- The carriage of a covered slide. It links rail blocks and ball nut to a table above a fixed cover.
- Datum: slide centre, z from the bed's underside.
- Four blocks, 34 mm wide, tops at z = 36, centres (±50, ±48), M4 threads at ±13 mm both ways. The blocks at y = -48 guide; their inner sides are the reference.
- Nut bracket below: M5 at (±8, ±30). Nut and bracket rise to z = 47 from x = -30 to 15, within 22.3 mm of the centre line.
- Cover: 128 mm wide, z = 50 to 51.2.
- Table: underside at z = 54, 150 mm wide; M4 at x = 0, ±60, y = ±70; 4 mm dowels at (30, 70.5), (-30, -70.5).
- Scale spacer on the side at y = -75: M4 at x = ±15, z = 45.5.
- Stop pads 460 mm apart; travel 300 mm.
- Load: 47 kg, 53 N m across the rails, 800 N peak drive. 60 yearly.

Pads 460 mm apart and 300 mm of travel leave exactly 160 mm for the saddle's length. It is milled from 6061-T6 plate, with a 12 mm floor on the blocks and two ears, 9 mm wide, along its edges.

The floor ends at z = 48, 2 mm under the cover, so every screw head is sunk. The ears rise to z = 54 and pass the cover's edges with 2 mm to spare. The nut would strike a closed floor, so a 54 x 46 mm window lets it through.

The 53 N m across rails 96 mm apart becomes about 550 N up on one side and down on the other, spread over two blocks each.

Two 4 mm pin holes at (±50, -29) hold pins that bear on the guiding blocks' reference sides. They are reamed together with the table's dowel holes, so the table above comes square to the rail without adjustment.

The part in CadQuery (millimetres):

```python
"""Saddle."""

import cadquery as cq


def corners(u, v):
    return [(a * u, b * v) for a in (-1, 1) for b in (-1, 1)]


PITCH = {4: 0.7, 5: 0.8}
CLEARANCE = {4: 4.5, 5: 5.5}
COUNTERBORE = {4: 8, 5: 9.5}
SUNK = {m: m + 0.5 for m in PITCH}  # depth of a usual counterbore
BLOCK_WIDTH, BLOCK_HEIGHT, BLOCK_HOLES = 34, 24, corners(13, 13)  # EGH15CA
SCALE_HEIGHT, HEAD_H, HEAD_GAP = 35, 17, 1
HEAD_Z = SCALE_HEIGHT + HEAD_GAP + HEAD_H / 2
BUFFER = (10, 5)
BED_L = 470
SLIDE_W = 150
TRAVEL = 300
RAIL_SEAT = 12
RAIL_Y = 48
SADDLE_L = BED_L - TRAVEL - 2 * BUFFER[1]
SADDLE_Z, SADDLE_TOP, EAR_TOP, EAR_T = RAIL_SEAT + BLOCK_HEIGHT, 48, 54, 9
EAR_Y = (SLIDE_W - EAR_T) / 2
BLOCKS, NUT_WINDOW, NUT_WINDOW_X = corners(50, RAIL_Y), (54, 46), -8
DATUM_PIN = 4
DATUM_PINS = [(x, y + (BLOCK_WIDTH + DATUM_PIN) / 2) for x, y in BLOCKS if y < 0]  # they bear on the datum sides of the master rail's blocks
NUT_BRACKET_SCREWS = corners(8, 30)
TABLE_SCREW_Y = 70  # inside the ears' middle, so that the table keeps a wall beside its counterbores
TABLE_SCREWS, TABLE_DOWELS = [(x, y) for x in (-60, 0, 60) for y in (-TABLE_SCREW_Y, TABLE_SCREW_Y)], [(30, EAR_Y), (-30, -EAR_Y)]
SCALE_Z = 1
SPACER_SCREWS = (-15, 15)


def tapped(part, plane, points, m, depth):
    """A thread at its major diameter; a blind one is drilled two pitches further."""
    pitch = PITCH[m]
    part = part.copyWorkplane(plane).pushPoints(points).hole(m, depth)
    return part.copyWorkplane(plane).pushPoints(points).hole(m - pitch, depth + 2 * pitch)


def counterbored(part, plane, points, m):
    return part.copyWorkplane(plane).pushPoints(points).cboreHole(CLEARANCE[m], COUNTERBORE[m], SUNK[m])


BLOCK_SCREWS = [(x + u, y + v) for x, y in BLOCKS for u, v in BLOCK_HOLES]


def make_saddle():
    """Rides under the cover; its ears reach up past the cover's edges to the table. Datum pins and table dowels are reamed together, and square the table to the rail."""
    t = SADDLE_TOP - SADDLE_Z
    top = cq.Workplane("XY", origin=(0, 0, SADDLE_TOP))
    ears = cq.Workplane("XY", origin=(0, 0, EAR_TOP))
    side = cq.Workplane("XZ", origin=(0, -SLIDE_W / 2, 0))

    channel = top.box(SADDLE_L, SLIDE_W - 2 * EAR_T, EAR_TOP - SADDLE_TOP, centered=(True, True, False))
    window = (
        cq.Workplane("XY", origin=(NUT_WINDOW_X, 0, SADDLE_Z))
        .box(*NUT_WINDOW, t, centered=(True, True, False))
        .edges("|Z")
        .fillet(4.5)
    )
    saddle = (
        cq.Workplane("XY", origin=(0, 0, SADDLE_Z))
        .box(SADDLE_L, SLIDE_W, EAR_TOP - SADDLE_Z, centered=(True, True, False))
        .cut(channel)
        .cut(window)
    )

    saddle = counterbored(saddle, top, BLOCK_SCREWS, 4)
    saddle = counterbored(saddle, top, NUT_BRACKET_SCREWS, 5)
    saddle = tapped(saddle, ears, TABLE_SCREWS, 4, 10)

    # table dowels
    saddle = saddle.copyWorkplane(ears).pushPoints(TABLE_DOWELS).cskHole(4, 4.6, 90, 6)
    saddle = saddle.copyWorkplane(ears).pushPoints(TABLE_DOWELS).hole(3.8, 7)

    # datum pins
    saddle = saddle.copyWorkplane(top).pushPoints(DATUM_PINS).cskHole(DATUM_PIN, DATUM_PIN + 0.6, 90)

    return tapped(saddle, side, [(x, SCALE_Z + HEAD_Z) for x in SPACER_SCREWS], 4, 8)


result = make_saddle()
```
